The main bearing of a servo motor sits in a casting, and its outer ring has to be clamped from behind. This part does the clamping. It is already on the shaft when the bearing goes in, and can't be reached once the motor is closed.

- Bearing: outer ring face from 41 to 47 mm diameter, standing 0.2 mm proud of the casting. Its inner ring (28.6 mm) and a shaft collar (27 mm) turn at 3000 rpm.
- Three M3 screws come from the front at radius 30, 120° apart, ending 3 mm behind the bearing's rear face. Each pulls with about 1 kN.
- Shaft thrust of 150 N pushes the bearing against this part.
- Behind it, a plastic cover lies 3.9 mm from the bearing; at the sides there is room to radius 39.
- Yearly need: 2,000.

The 3.9 mm behind the bearing leave no room for nuts on top of a plate, so the part carries the threads itself: a flat ring with three tapped M3 holes. Laser-cut S355 needs no tool at 2,000 a year and holds a thread better than aluminium.

The thickness is 3 mm, one screw diameter of thread, and leaves 0.9 mm to the plastic cover. The screws end flush with the back.

The bore of 41 mm bears on the outer ring alone and stays well clear of all that turns. The outside is 70 mm, which leaves 3.5 mm of steel beyond the holes. Each screw pulls 6.5 mm outside the bearing's edge. The bearing can't hold the inner edge down, so the three pulls try to turn the ring inside out, and its own section has to resist: 14.5 mm wide, 11.5 mm at a hole. The moment in it is 3 × 1000 × 6.5 / (2π) = 3100 N mm, and at a hole that is 3100 / (11.5 × 3² / 6) = 180 MPa, half the yield. The thrust adds little.

CAD program (FreeCAD, mm):

```python
"""Bearing plate."""

import math

import FreeCAD as App
import Part
from FreeCAD import Vector

PLATE_D, PLATE_ID, PLATE_T = 70, 41, 3
PLATE_SCREW_R = 30
PLATE_SCREW_ANGLES = (0, 120, 240)


def polar(r, angle):
    return r * math.cos(math.radians(angle)), r * math.sin(math.radians(angle))


def around(r, angles, z=0):
    return [Vector(*polar(r, angle), z) for angle in angles]


plate = Part.makeCylinder(PLATE_D / 2, PLATE_T)
plate = plate.cut(Part.makeCylinder(PLATE_ID / 2, PLATE_T + 2, Vector(0, 0, -1)))
for point in around(PLATE_SCREW_R, PLATE_SCREW_ANGLES, -1):
    plate = plate.cut(Part.makeCylinder(3 / 2, PLATE_T + 2, point))

result = plate
Part.show(result)
```
